Body of a plunger pump drive; 1,500 yearly. Datum: rear face x=0, on the axis; z up.
Rear: motor pilot 38.1, M4 on 47.14 square.
Inside: bearings 22x14 from x=47; clamp ring seats at 45, four M4 on 29.5 circle. Nut flange 35, behind piston 38. Piston's rear face at 73, travel 18, rear stop at 72.5. Guide 42, x=123.5 to 162, with DIN 472 ring and M4x12 top screw at 131. Roller 8 underneath, starting at 100.5.
Front, x=205: pilot 44.37x3.5; M5 at radius 26, -25°/155°; 4 mm pins, 19.5 long, radius 26.5, 45°/235°.
Underneath, z=-28.6: foot, M3 at x=48/172, y=±7.5. Shaft coupling 19, behind the bearings: its M2.5 clamp screw at x=32.8, y=6 is tightened from below, before the foot goes on.
Side, x=100.5: switch board 24x22 at y=21, M2 at z=±8; cover 40x23, M3 32 apart.
Top: breather 19x3.
Thrust 325 N; stall 1,400 N. Solvent may leak in ahead of the guide.

Bearings, guide and pump end must share one axis, so I make one body and bore it from both ends. At 1,500 a year, 57.15 mm square 6061-T6 bar needs no casting tool. Turned to 62 mm, it keeps four flats for foot, board and breather. The motor's screws sit on a 66.7 mm circle, outside that round, so a square collar 6.35 mm thick stays at the rear to hold their threads.

A bulkhead from x = 45 to 63 carries the bearings. Ahead of it the bores only widen, 36, 39, 42 and 44.45 mm, so piston and guide go in from the front. The step from 36 to 39 is the rear stop; the step from 39 to 42 is the guide's shoulder. The circlip groove is 44.5 mm across and takes a 1,400 N stall at about 8 MPa.

The roller's slot is 8.15 mm wide. A 4 mm drain at x = 193 lets leaked solvent out ahead of the guide.

CAD program (CadQuery, mm):

```python
"""Housing."""

import math
import cadquery as cq

EDGE = 0.3  # broken edge
LEAD_IN = 0.5  # chamfer where two pieces go together
PITCH = {2: 0.4, 2.5: 0.45, 3: 0.5, 4: 0.7, 5: 0.8}  # metric coarse threads
CLEAR = {2: 2.2, 2.5: 2.9, 3: 3.4, 4: 4.5, 5: 5.5}  # their clearance holes
SQUARE = 57.15
HALF = SQUARE / 2
MOTOR_PILOT_D = 38.1
MOTOR_PITCH = 47.14
MOTOR_HOLES = [(y * MOTOR_PITCH / 2, z * MOTOR_PITCH / 2) for y, z in ((1, 1), (-1, 1), (-1, -1), (1, -1))]
SHAFT_L = 20.6
MOTOR_SCREW = 4
FOOT_SCREWS = [(x, y) for x in (48, 172) for y in (-7.5, 7.5)]
STROKE, OVERRUN = 18, 0.5  # working stroke, and what is left to each hard stop
HUB_L = 9.7
DISC_L = 6
HUB_SCREW_AT = 3.5
HUB_SCREW_R = 6
SCREW_END_X = SHAFT_L + DISC_L
BEARING_X = 47
BEARING_D = 22
BEARING_W = 7
SPACER_X = BEARING_X + 2 * BEARING_W
SHIM_T = 0.5
RETAINER_SPIGOT = 1.5
RING_CLEAR_D = 18
RETAINER_PCD = 29.5
BULKHEAD_X, BULKHEAD_END = BEARING_X - SHIM_T - RETAINER_SPIGOT, 63
PISTON_X = 73
PISTON_HEAD_L = 32
FOLLOWER_AT = 27.5
ROLLER_D = 8
SLEEVE_X = PISTON_X + PISTON_HEAD_L + STROKE + OVERRUN
SLEEVE_D = 42
SLEEVE_L = 38.5
SLEEVE_CLIP_X = SLEEVE_X + SLEEVE_L
SLEEVE_CLIP_GROOVE = 44.5
SLEEVE_CLIP_SLOT = 1.85
HOUSING_L, ROUND_D, HOUSING_COLLAR_T = 205, 62, 6.35
REAR_BORE, NUT_ROOM_D, PISTON_ROOM_D = MOTOR_PILOT_D + 0.1, 36, 39
PILOT_D = 44.45
PILOT_L = 3.5
BREATHER_X, BREATHER_D, BREATHER_T, BREATHER_WAY = 99, 19, 3, 14
CIRCLIP_DEEP = 1.5
CIRCLIP_GROOVE = 20
CIRCLIP_SLOT = 1.1
BREATHER_DEEP = CIRCLIP_DEEP + CIRCLIP_SLOT + BREATHER_T + 0.2
TOP_SCREW_X, TOP_SCREW_HOLE, TOP_SCREW_BORE, TOP_SCREW_DEEP = 131, CLEAR[4], 7.5, 4.2
FOLLOWER_X = PISTON_X + FOLLOWER_AT
TRACK_W, TRACK_FROM, TRACK_TO = ROLLER_D + 0.15, FOLLOWER_X - 1.5, FOLLOWER_X + STROKE + 1.5
KEY_HOLE_X, KEY_HOLE_D, DRAIN_X, DRAIN_D = SCREW_END_X + HUB_L - HUB_SCREW_AT, 6, 193, 4
VENT_X, VENT_ANGLE, VENT_D = 188, 151, 4
HOME_X = FOLLOWER_X  # the flag darkens the beam from the rear stop to 1 into the stroke
HOME_BOARD_Y = 21
HOME_BOARD_L = 24
HOME_BOARD_W = 22
HOME_BOARD_R = 2.5
HOME_SCREWS = [(0, -8), (0, 8)]
COVER_L = 40
COVER_W = 23
COVER_DEEP = 3
COVER_PITCH = 32
PLATE_BOLT_R, PLATE_BOLT_ANGLE = 26, -25
PLATE_X = HOUSING_L - PILOT_L
GUIDE_PIN_L = 24
GUIDE_PIN_IN = 4.5
GUIDE_PIN_R = 26.5
GUIDE_PIN_ANGLES = (45, 235)
GUIDE_HOLE_D = 4.2
GUIDE_HOLE_L = GUIDE_PIN_L - GUIDE_PIN_IN + 1


def polar(radius, angle):
    return radius * math.cos(math.radians(angle)), radius * math.sin(math.radians(angle))


def point_length(d, angle=118):
    """The length of a drill's point."""
    return d / 2 / math.tan(math.radians(angle / 2))


PLATE_BOLTS = [polar(PLATE_BOLT_R, PLATE_BOLT_ANGLE + a) for a in (0, 180)]
GUIDE_PINS = [polar(GUIDE_PIN_R, a) for a in GUIDE_PIN_ANGLES]
RETAINER_SCREWS = [polar(RETAINER_PCD / 2, a) for a in (0, 90, 180, 270)]
MOTOR_TAP = 8.5
RETAINER_TAP = 9.5
PLATE_TAP = 11.5
FOOT_TAP = 6


def drilled_for(d, thread):
    """How deep the tap drill goes under a thread of that depth."""
    return thread + 2 * PITCH[d]


def station(x, way=1):
    """The workplane across the axis at x, facing forward or back; points on it are (y, z) if it faces forward."""
    return cq.Workplane(cq.Plane((x, 0, 0), (0, 1, 0), (way, 0, 0)))


def radial(x, angle, radius):
    """The workplane that looks outward at that radius; angles count from the far side (+y) over the top."""
    return cq.Workplane(cq.Plane((x, *polar(radius, angle)), (1, 0, 0), (0, *polar(1, angle))))


def bore(*corners):
    """A round hollow from (depth, diameter) corners, hanging under z = 0."""
    points = [(0, 0)] + [(d / 2, -depth) for depth, d in corners]
    return cq.Workplane("XZ").polyline(points).close().revolve(360, (0, 0), (0, 1)).val()


def tapped_hole(d, thread):
    core, depth = d - PITCH[d], drilled_for(d, thread)
    return bore((0, d), (thread, d), (thread, core), (depth, core), (depth + point_length(core), 0))


# outlines as (x, diameter)
HOUSING_OUTSIDE = [
    (0, 1.5 * SQUARE), (HOUSING_COLLAR_T, 1.5 * SQUARE),
    (HOUSING_COLLAR_T, ROUND_D), (HOUSING_L - EDGE, ROUND_D), (HOUSING_L, ROUND_D - 2 * EDGE),
]
HOUSING_INSIDE = [
    (0, REAR_BORE + 2 * LEAD_IN), (LEAD_IN, REAR_BORE), (BULKHEAD_X, REAR_BORE),  # motor pilot and coupling room
    (BULKHEAD_X, BEARING_D + 2 * LEAD_IN), (BULKHEAD_X + LEAD_IN, BEARING_D), (SPACER_X, BEARING_D),  # bearing seat
    (SPACER_X, RING_CLEAR_D), (BULKHEAD_END, RING_CLEAR_D),
    (BULKHEAD_END, NUT_ROOM_D), (PISTON_X - OVERRUN, NUT_ROOM_D),
    (PISTON_X - OVERRUN, PISTON_ROOM_D), (SLEEVE_X, PISTON_ROOM_D),  # from the rear stop to the sleeve's shoulder
    (SLEEVE_X, SLEEVE_D), (PLATE_X - 0.5 - LEAD_IN, SLEEVE_D), (PLATE_X - 0.5, SLEEVE_D + 2 * LEAD_IN),
    (PLATE_X - 0.5, PILOT_D), (HOUSING_L - EDGE, PILOT_D), (HOUSING_L, PILOT_D + 2 * EDGE),  # pilot of the support plate
]
HOME_POCKET = (HOME_BOARD_L + 1, HOME_BOARD_W + 1, HOME_BOARD_R)  # length, width, corner
HOME_WINDOW = (20, 9, 2.5)  # for the switch and the clipped leads
COVER_POCKET = (COVER_L + 0.6, COVER_W + 0.6, 3.3)
COVER_SCREWS = [(-COVER_PITCH / 2, 0), (COVER_PITCH / 2, 0)]

retainer_hole = tapped_hole(4, RETAINER_TAP)
plate_hole = tapped_hole(5, PLATE_TAP)
foot_hole = tapped_hole(3, FOOT_TAP)
guide_hole = bore(
    (0, GUIDE_HOLE_D + 2 * LEAD_IN),
    (LEAD_IN, GUIDE_HOLE_D),
    (GUIDE_HOLE_L, GUIDE_HOLE_D),
    (GUIDE_HOLE_L + point_length(GUIDE_HOLE_D), 0),
)

housing = (
    cq.Workplane("XY")
    .polyline([(x, d / 2) for x, d in HOUSING_INSIDE + HOUSING_OUTSIDE[::-1]])
    .close()
    .revolve(360, (0, 0), (1, 0))
    # the square bar leaves four flats and the motor collar
    .intersect(station(0).rect(SQUARE, SQUARE).extrude(HOUSING_L))
)

# both ends, the bulkhead and the groove of the sleeve's circlip
housing = (
    housing.copyWorkplane(station(0, -1))
    .pushPoints(MOTOR_HOLES)
    .hole(MOTOR_SCREW, MOTOR_TAP)
    .copyWorkplane(station(BULKHEAD_X, -1))
    .pushPoints(RETAINER_SCREWS)
    .cutEach(lambda loc: retainer_hole.moved(loc), True)
    .copyWorkplane(station(HOUSING_L))
    .pushPoints(PLATE_BOLTS)
    .cutEach(lambda loc: plate_hole.moved(loc), True)
    .copyWorkplane(station(HOUSING_L))
    .pushPoints(GUIDE_PINS)
    .cutEach(lambda loc: guide_hole.moved(loc), True)
    .cut(station(SLEEVE_CLIP_X).circle(SLEEVE_CLIP_GROOVE / 2).extrude(SLEEVE_CLIP_SLOT))
)

# top: breather seat with its circlip groove, and the guide sleeve's screw
housing = (
    housing.copyWorkplane(radial(BREATHER_X, 90, HALF))
    .cboreHole(BREATHER_WAY, BREATHER_D, BREATHER_DEEP, HALF)
    .cut(radial(BREATHER_X, 90, HALF - CIRCLIP_DEEP).circle(CIRCLIP_GROOVE / 2).extrude(-CIRCLIP_SLOT))
    .copyWorkplane(radial(TOP_SCREW_X, 90, HALF))
    .cboreHole(TOP_SCREW_HOLE, TOP_SCREW_BORE, TOP_SCREW_DEEP, HALF)
    .copyWorkplane(radial(VENT_X, VENT_ANGLE, ROUND_D / 2))  # vent of the room behind the plate
    .hole(VENT_D, ROUND_D / 2)
)

# underside: follower track, key hole for the coupling, leak drain, foot screws
housing = (
    housing.copyWorkplane(cq.Workplane("XY", origin=(0, 0, -HALF)))
    .moveTo((TRACK_FROM + TRACK_TO) / 2, 0)
    .slot2D(TRACK_TO - TRACK_FROM + TRACK_W, TRACK_W)
    .moveTo(KEY_HOLE_X, HUB_SCREW_R)
    .circle(KEY_HOLE_D / 2)
    .moveTo(DRAIN_X, 0)
    .circle(DRAIN_D / 2)
    .cutBlind(HALF)
    .copyWorkplane(cq.Workplane(cq.Plane((0, 0, -HALF), (1, 0, 0), (0, 0, -1))))
    .pushPoints(FOOT_SCREWS)
    .cutEach(lambda loc: foot_hole.moved(loc), True)
)

# far side: pockets for the home board and its cover
for (length, width, corner), depth in (
    (COVER_POCKET, COVER_DEEP),
    (HOME_POCKET, HALF - HOME_BOARD_Y),
    (HOME_WINDOW, HALF),
):
    outline = cq.Sketch().rect(length, width).vertices().fillet(corner)
    housing = housing.cut(radial(HOME_X, 0, HALF).placeSketch(outline).extrude(-depth))
for spots, d in ((HOME_SCREWS, 2), (COVER_SCREWS, 3)):
    housing = housing.copyWorkplane(radial(HOME_X, 0, HALF)).pushPoints(spots).hole(d, HALF)

result = housing
```
